This is the middle of a servo motor's frame. It holds the stator and carries its heat to the front flange. Distances run back from its front face; x and y are measured from the shaft's axis.

- Two end castings, 80 mm square, stand 72 mm apart. Each enters 3.5 mm with a 73.96 mm spigot and O-ring.
- Steel stator core: 74.1 mm outside, 44.1 long, front end at 13.9. It must stay gripped from 20 to 130 C against 7.17 N m. A 3 mm dowel, 4 long, clocks it at 23 on the +x side.
- Four M4 tie screws pass at radius 42, 31 degrees from +x and every quarter turn.
- Four M6 cap screws, heads 10 mm, are driven from behind at radius 45 on the diagonals.
- Power socket on the flat -y side: an 11.8 x 10.8 cup at x -12.5, 63.3 back, enters 3.8 mm, and its wires go on into the bore. Its two M2 screws are at x -22.2 and -2.8, 62.5 back.
- Splashed with water; 50,000 a year. Neighbouring motors stand at 90 mm pitch.

Everything long in this part runs straight from end to end, so I extrude it in 6063-T6, saw it, and bore and face both ends. It needs no draft, which matters where the wall is only 3 mm, on the flats, and 2.1 mm, at the roots of the recessed corners.

The bore is 74 K6, 0.1 under the core. Aluminium outgrows steel by 11e-6 x 74 x 110 = 0.09 mm up to 130 C, so a nominal fit still grips, by 0.01 mm. K6 may take 0.004 of that, and a stamped core varies by more than the 0.006 left, so a loose pair would let go when hot. The fit alone would miss the need, so the core is also bonded into the bore, with a retaining compound good for 150 C, brushed on the core before the heated housing goes over it. 7.17 N m at a radius of 37 mm is 194 N; over 3.14 x 74 x 44.1 = 10,250 mm2 that is 0.02 N/mm2, and such a compound still holds several N/mm2 at 130 C. A land of 73.2 mm stops the core at 13.9. Both mouths open to 74.8 to lead in the O-rings.

Recessed corners clear the M6 heads by about 0.3 mm at the closest. The tie-screw channels are 4.8 mm, with at least 1.6 mm of wall outside them.

A 12 x 11 window is milled for the socket's cup. At x -2.8 the wall is just 3.1 mm, so that M2 hole opens into the bore and its screw is set in sealing compound. The dowel's hole, 4 mm deep in a 3 mm wall, opens there too, so the dowel is set in retaining compound, which seals it. The outside is painted, with bore and ends masked.

The part in FreeCAD (millimetres):

```python
"""Housing. z = 0 is the motor's mounting face, 12 mm in front of this part's front face, and z falls toward the rear."""

import math
import FreeCAD as App
import Part
from FreeCAD import Vector

FRAME = 80
HALF = FRAME / 2
HOUSING_Z = -12
SHIELD_Z = -84
NOTCH_WALL, NOTCH_ROOT, NOTCH_LIP, NOTCH_R = 26, 27.2, 25.5, 4.5  # clears an M6 cap screw's head
TIE_R, TIE_ANGLE = 42, 31
TIE_CHANNEL = 4.8
BORE_D, LAND_D, LAND_Z = 74, 73.2, -17  # stator seat K6, where retaining compound also bonds the stack, and the land that the stack stops on
STACK_Z = -25.9
DOWEL_D = 3
DOWEL_L = 4
DOWEL_Z = -35
POWER_X = -12.5
POWER_Z = -74.5
WINDOW, WINDOW_DEPTH, ROW_Y, OUTLET_THREAD_L = (12, 11, 2.7), 9, -0.8, 4.5
SOCKET_SCREWS = [(9.7, 0), (-9.7, 0)]


def polar(r, angle):
    return r * math.cos(math.radians(angle)), r * math.sin(math.radians(angle))


def around(corners, count):
    """Corners (x, y, radius) repeated evenly round the axis."""
    return [corner for k in range(count) for corner in turned(corners, k * 360 / count)]


def turned(corners, angle):
    """Corners, turned about the axis."""
    return [(*polar(math.hypot(x, y), math.degrees(math.atan2(y, x)) + angle), r) for x, y, r in corners]


def outline(corners, z=0):
    """A level polygon through corners (x, y, radius)."""
    points = [Vector(x, y, z) for x, y, _ in corners]
    arcs = []
    for i, (_, _, r) in enumerate(corners):
        p = points[i]
        back = (points[i - 1] - p).normalize()
        ahead = (points[(i + 1) % len(points)] - p).normalize()
        half_angle = back.getAngle(ahead) / 2
        length = r / math.tan(half_angle)
        middle = p + (back + ahead).normalize() * (r / math.sin(half_angle) - r)
        arcs.append((p + back * length, middle, p + ahead * length))
    edges = []
    for i, (start, middle, end) in enumerate(arcs):
        edges.append(Part.Arc(start, middle, end).toShape())
        edges.append(Part.LineSegment(end, arcs[(i + 1) % len(arcs)][0]).toShape())
    return Part.Face(Part.Wire(edges))


def half_section(*points):
    """Half the section of a round piece, through points (diameter, z)."""
    corners = [Vector(d / 2, 0, z) for d, z in points]
    return Part.Face(Part.makePolygon(corners + corners[:1]))


BODY = around([(NOTCH_WALL, -HALF, 1.5), (NOTCH_WALL, -NOTCH_ROOT, NOTCH_R), (HALF, -NOTCH_LIP, 0.8)], 4)
TIE_SCREWS = [polar(TIE_R, TIE_ANGLE + 90 * k) for k in range(4)]

housing = outline(BODY, HOUSING_Z).extrude(Vector(0, 0, SHIELD_Z - HOUSING_Z))
bore = half_section((0, HOUSING_Z), (BORE_D + 0.8, HOUSING_Z), (BORE_D, HOUSING_Z - 0.7), (BORE_D, LAND_Z), (LAND_D, LAND_Z - 1.5), (LAND_D, STACK_Z),
                    (BORE_D, STACK_Z), (BORE_D, SHIELD_Z + 0.7), (BORE_D + 0.8, SHIELD_Z), (0, SHIELD_Z))
housing = housing.cut(bore.revolve(Vector(0, 0, 0), Vector(0, 0, 1), 360))

for x, y in TIE_SCREWS:
    housing = housing.cut(Part.makeCylinder(TIE_CHANNEL / 2, HOUSING_Z - SHIELD_Z, Vector(x, y, SHIELD_Z)))

# opens into the bore: retaining compound holds and seals the dowel
housing = housing.cut(Part.makeCylinder(DOWEL_D / 2, DOWEL_L, Vector(HALF, 0, DOWEL_Z), Vector(-1, 0, 0)))

side = Vector(POWER_X, -HALF, POWER_Z)
width, height, radius = WINDOW
window = Part.makeBox(width, WINDOW_DEPTH, height, side + Vector(-width / 2, 0, ROW_Y - height / 2))
window = window.makeFillet(radius, [e for e in window.Edges if e.BoundBox.YLength > WINDOW_DEPTH / 2])
housing = housing.cut(window)

for x, z in SOCKET_SCREWS:
    spot = side + Vector(x, 0, z)
    # M2, with sealing compound: the one at x -2.8 opens into the bore
    housing = housing.cut(Part.makeCylinder(1, OUTLET_THREAD_L, spot, Vector(0, 1, 0)))
    housing = housing.cut(Part.makeCylinder(0.8, OUTLET_THREAD_L + 1.5, spot, Vector(0, 1, 0)))

result = housing.removeSplitter()
Part.show(result)
```
